A curved rubber blade wipes the floor behind the scrubber. It lies on the outside of a steel wall, and we need a band that presses it there evenly.

Datum: the centre of the blade's arc, angles from the middle of the span, heights from the floor. The blade's outer face has a radius of 820 mm and runs 38.6° to each side. The wall behind it starts 26 mm up. A cover plate overhead has its underside at 60 mm and reaches out to a radius of 823.

At +35.7° an M5 screw, 44 mm up, anchors your band. At −31.4° a toggle latch draws it toward a short end piece with about 300 N, so leave a few millimetres there for it to pull in. The latch's catch plate is spot-welded to the outside of your band, and needs no hole. The blade must bend freely below the wall. Dirty water and detergent all day. 300 a year.

A band pulled tight round the outside of an arc presses inward all along it. So this one needs a single screw at one end and the latch at the other, with no row of screws between. With 300 N of pull and a radius of 820 mm, it presses with 300 / 820 = 0.37 N on each millimetre of blade near the latch, and with less toward the screw, because it rubs on the rubber. With a friction of 0.5 over the 66.9° between them, or 1.17 rad, e^(-0.5 × 1.17) = 0.56 of that is left at the screw, about 0.2 N/mm. So it presses all along, but not quite evenly. Wet the rubber with soapy water before you close the latch, and the pull carries further.

It is 2 mm stainless 304, laser cut flat and then rolled to an inside radius of 820 mm. At 2 mm it tucks under the cover plate's edge. The pull itself hardly loads it: beside the hole, 25.5 × 2 mm carry 300 N, or 6 MPa.

The band runs from 28 to 59 mm above the floor. Its lower edge is 2 mm above the wall's, which leaves the blade free to bend. But the blade bends back over that edge, so round its inner corner to about 0.5 mm after laser cutting, or it will cut the rubber. The top clears the cover plate by 1 mm.

One 5.5 mm hole takes the anchor screw. The latch end stops 0.3° short of the latch's middle, and the end piece stops as far short on its own side, which leaves 2 × 4.3 = 8.6 mm to draw in.

The model, in build123d:

```python
"""Rear strap. The centre of the blade's arc is at x = 0, y = 445; the floor is z = 0, and the blade lies toward -y."""

import math
from build123d import *

Z = Vector(0, 0, 1)
SQUEEGEE_SPAN, ARC_Y, BLADE_R, BLADE_T, CHANNEL = 1024, 445, 816, 4, 37
BEAM_Z = 60
BEAM_WALL = 3
WALL_BOTTOM = 26
STRAP_T = 2
FRONT_WALL_R = BLADE_R - 2 * BEAM_WALL - CHANNEL
HALF_ARC = math.degrees(math.asin(SQUEEGEE_SPAN / 2 / (BLADE_R + BLADE_T)))


def steps(start, end, count):
    return [start + (end - start) * k / count for k in range(count + 1)]


def bores(holes):
    """Holes (place, diameter, depth) that go down each place's z."""
    return [place * Solid.make_cylinder(d / 2, depth + 2, Plane.XY.offset(-depth)) for place, d, depth in holes]


def axis_at(point, way, across=None):
    """A place whose z points along way."""
    return (Plane(point, z_dir=way) if across is None else Plane(point, x_dir=across, z_dir=way)).location


def on_arc(radius, angle):
    """A point of the squeegee's plan; the angle counts from its middle toward the right end."""
    return radius * math.sin(math.radians(angle)), ARC_Y - radius * math.cos(math.radians(angle))


def arc_band(inner, outer, start, end):
    with BuildSketch() as band:
        with BuildLine():
            rims = [ThreePointArc(*(on_arc(r, a) for a in (start, (start + end) / 2, end))) for r in (inner, outer)]
            for tip in (0, 1):
                Line(rims[0] @ tip, rims[1] @ tip)
        make_face()
    return band.sketch


def short_of(angle):
    """From end to end of the squeegee, less an angle at each."""
    return angle - HALF_ARC, HALF_ARC - angle


STRAP_Z, STRAP_HOLE, REAR_SCREWS, FRONT_SCREWS, LATCH_ANGLE = 44, 5.5, short_of(2.9), (-34, -20, -7, 7, 20, 34), 7.2 - HALF_ARC
STRAP_R, STRAP_SPAN = BLADE_R + BLADE_T, short_of(1.8)
ROLLED = {"rear wall": (BLADE_R - BEAM_WALL, BEAM_WALL, short_of(1.6), WALL_BOTTOM, BEAM_Z, REAR_SCREWS, ()),
          "rear blade": (BLADE_R, BLADE_T, short_of(0), 0, BEAM_Z - 1, REAR_SCREWS, ()),
          "rear strap": (STRAP_R, STRAP_T, (LATCH_ANGLE + 0.3, STRAP_SPAN[1]), WALL_BOTTOM + 2, BEAM_Z - 1, REAR_SCREWS[1:], ()),
          "latch strap": (STRAP_R, STRAP_T, (STRAP_SPAN[0], LATCH_ANGLE - 0.3), WALL_BOTTOM + 2, BEAM_Z - 1, REAR_SCREWS[:1], ()),
          "front wall": (FRONT_WALL_R, BEAM_WALL, short_of(1.6), WALL_BOTTOM, BEAM_Z, FRONT_SCREWS, ()),
          "front blade": (FRONT_WALL_R - BLADE_T, BLADE_T, short_of(1), 0, BEAM_Z - 1, FRONT_SCREWS, steps(-30, 30, 10)),
          "front strap": (FRONT_WALL_R - BLADE_T - STRAP_T, STRAP_T, STRAP_SPAN, WALL_BOTTOM + 2, BEAM_Z - 1, FRONT_SCREWS, ())}
NOTCH = (8, 12)  # lets the water into the channel


def radial(radius, angle, z=STRAP_Z, way=1):
    """A place on the squeegee whose z points to the rear, away from the arc's centre, or with way -1 toward it."""
    x, y = on_arc(radius, angle)
    outward = Vector(x, y - ARC_Y, 0).normalized() * way
    return axis_at((x, y, z), outward, Z.cross(outward))


name = "rear strap"

radius, thickness, ends, bottom, top, holes, notches = ROLLED[name]
with BuildPart() as band:
    with BuildSketch(Plane.XY.offset(bottom)):
        add(arc_band(radius, radius + thickness, *ends))
    extrude(amount=top - bottom)
    add(bores([(radial(radius + thickness, a), STRAP_HOLE, thickness + 1) for a in holes]), mode=Mode.SUBTRACT)
    for a in notches:
        with Locations(radial(radius, a, bottom)):
            Box(NOTCH[0], 2 * NOTCH[1], 20, mode=Mode.SUBTRACT)

result = band.part
```
